Four quadcopter arms, 3 mm thick and 8.2 mm wide, are clamped on the diagonals between a 1 mm upper skin and this lower one. Each arm starts 24.8 mm from the middle and takes M2.5 screws at 33 and 42 mm, which run down into a tapped block, 14.5 x 8.8 mm, centred at 37.5 mm under this part. A rotor lifts 4.4 N at 141 mm along each arm.

The electronics must pass it: posts 5 mm thick on a 30.5 mm square, leads that rise 26 mm to each side of the middle, and a flat lead that rises 26.3 mm behind the middle and comes down again at 33.8 mm. Ahead, a battery socket's flange begins at 31 mm. The part works outdoors, and 10,000 are needed a year.

The electronics fill the middle, so the plate becomes a ring with a broad pad under each arm. It is stamped from 1 mm aluminium 7075-T6.

The pads cover the arm from about 28.6 to 45.4 mm, which takes in both screws and the whole block. Their holes are 2.9 mm, loose round the M2.5 screws, since this plate only clamps and doesn't locate.

Narrow strips join the pads. The rear one is 3.5 mm wide and passes between the two runs of the flat lead. The front one is 4 mm and ends about 0.5 mm short of the socket's flange. Two rotors on one side give 2 x 4.4 x 100 = 880 N mm. Over the 4 mm between the skins' middles that is 220 N, shared by 7.5 mm² of strip: about 29 MPa, which is low for this alloy. All corners are rounded to 2 mm.

CAD program (FreeCAD, mm):

```python
"""Bottom plate."""

import math
import FreeCAD as App
import Part
from FreeCAD import Vector

ARM_ANGLES = (225, 315, 45, 135)  # rotors 1 to 4; 1 and 3 turn anticlockwise seen from above
ARM_SCREWS = (33, 42)
M25_CLEAR = 2.9
PLATE_T = 1
PLATE_CORNER = 2
BOTTOM_PLATE = ((22, 31), (28.2, 36), (36, 28.2), (34.5, 22), (34.5, -22), (36, -28.2), (28.2, -36), (22, -30.5))
BOTTOM_WINDOW = ((13, 27.5), (30.5, 10), (30.5, -10), (14, -26.5))


def polar(radius, angle, z=0, aside=0):
    a = math.radians(angle)
    return (radius * math.cos(a) - aside * math.sin(a), radius * math.sin(a) + aside * math.cos(a), z)


def both_sides(half):
    return [*((-x, y) for x, y in half), *half[::-1]]


def prism(points, height):
    corners = [Vector(x, y, 0) for x, y in points]
    return Part.Face(Part.makePolygon(corners + corners[:1])).extrude(Vector(0, 0, height))


ARM_SCREW_PLACES = [polar(s, a)[:2] for a in ARM_ANGLES for s in ARM_SCREWS]
BOTTOM_PLATE_HOLES = [(M25_CLEAR, ARM_SCREW_PLACES)]

plate = prism(both_sides(BOTTOM_PLATE), PLATE_T).cut(prism(both_sides(BOTTOM_WINDOW), PLATE_T))
upright = [e for e in plate.Edges if e.BoundBox.ZLength > PLATE_T / 2]
plate = plate.makeFillet(PLATE_CORNER, upright)
for d, places in BOTTOM_PLATE_HOLES:
    plate = plate.cut([Part.makeCylinder(d / 2, 3 * PLATE_T, Vector(x, y, -PLATE_T)) for x, y in places])

result = plate
Part.show(result)
```
